A brass socket has to be held in a gel tank's lid, insulated, with nothing live in reach of a 12 mm finger. z = 0 is the lid's top face, and the socket's axis is the centre line.

The socket is 5.6 mm across from z = 3 to 25, then 4 mm up to z = 31. Its 4.6 mm mouth faces down. The lid is 2 mm thick with an 8.6 mm hole; below it, a rib's face stands 6.8 mm from the axis. Above, an M8 x 0.75 nut, 6 mm high, and then a cable boot with the same thread, up to z = 15, are screwed on. Inside the boot there is 7.2 mm of room up to z = 27.

With the lid closed, the tank's shelf is at z = -8. A pin stands on it, 7 mm wide for the first 3 mm and at most 4.3 mm above that, and may arrive several millimetres off centre. The boot can be pulled up with 60 N. Make 6,000 a year.

Nylon insulates, is tough in a thin thread and can be moulded straight round the socket, which then needs no fastener. The nylon grips the socket's step above and leaves a 0.5 mm lip under its mouth.

Below the lid is a hexagonal head, 13 mm across flats. It bears on the lid's underside, and the rib, 0.3 mm from one flat, stops it from turning while the nut is tightened. The head reaches down to z = -7.7, so it surrounds the pin to 0.3 mm above the shelf.

Inside, a funnel 11 mm wide gathers the pin and narrows to 4.7 mm. A 12 mm finger cannot enter, and the socket is 10.7 mm deep.

The threaded shank runs up to z = 13, and a plain 7 mm stem covers the rest of the socket's body. At the thread's root, 60 N on 14.7 mm² is 4 MPa.

The model, in build123d:

```python
"""Socket holder."""

from build123d import *

WALL = 2
PLAY = 0.3  # between the head and the tank's shelf
REST = 8  # the tank's shelf lies so far below the lid's top face
SOCKET_Z = 3  # the socket's mouth, above the lid's top face
SOCKET_L = 28
SOCKET_D = 5.6
SOCKET_BORE = 4
SOCKET_LEAD_IN = 0.3
TAIL_L = 6
SHROUD_AF, SHROUD_Z = 13, PLAY - REST  # the holder's head bears under the lid and shrouds the pin down to the shelf
FUNNEL_D, FUNNEL_Z, MOUTH_D = 11, -1.5, SOCKET_BORE + 2 * SOCKET_LEAD_IN
SHANK_D = 8
SHANK_TOP = 13
STEM_D = 7
HOLDER_TOP = 26.5
LEAD_D = 4
CUT = Mode.SUBTRACT


def holder_room():
    """Funnel, mouth and socket inside the holder."""
    tail = SOCKET_Z + SOCKET_L
    with BuildPart() as room:
        with BuildSketch(Plane.XZ):
            Polygon((0, SHROUD_Z), (FUNNEL_D / 2, SHROUD_Z), (MOUTH_D / 2 + 0.05, FUNNEL_Z), (MOUTH_D / 2, SOCKET_Z), (SOCKET_D / 2, SOCKET_Z),
                    (SOCKET_D / 2, tail - TAIL_L), (LEAD_D / 2, tail - TAIL_L), (LEAD_D / 2, tail), (0, tail), align=None)
        revolve(axis=Axis.Z)
    return room.part


with BuildPart() as holder:
    with BuildSketch(Plane.XY.offset(SHROUD_Z)):
        RegularPolygon(SHROUD_AF / 2, 6, major_radius=False)
    extrude(amount=-WALL - SHROUD_Z)
    with BuildSketch(Plane.XZ):
        Polygon((0, -WALL), (SHANK_D / 2, -WALL), (SHANK_D / 2, SHANK_TOP), (STEM_D / 2, SHANK_TOP + 0.5), (STEM_D / 2, HOLDER_TOP), (0, HOLDER_TOP), align=None)
    revolve(axis=Axis.Z)
    add(holder_room(), mode=CUT)

result = holder.part
```
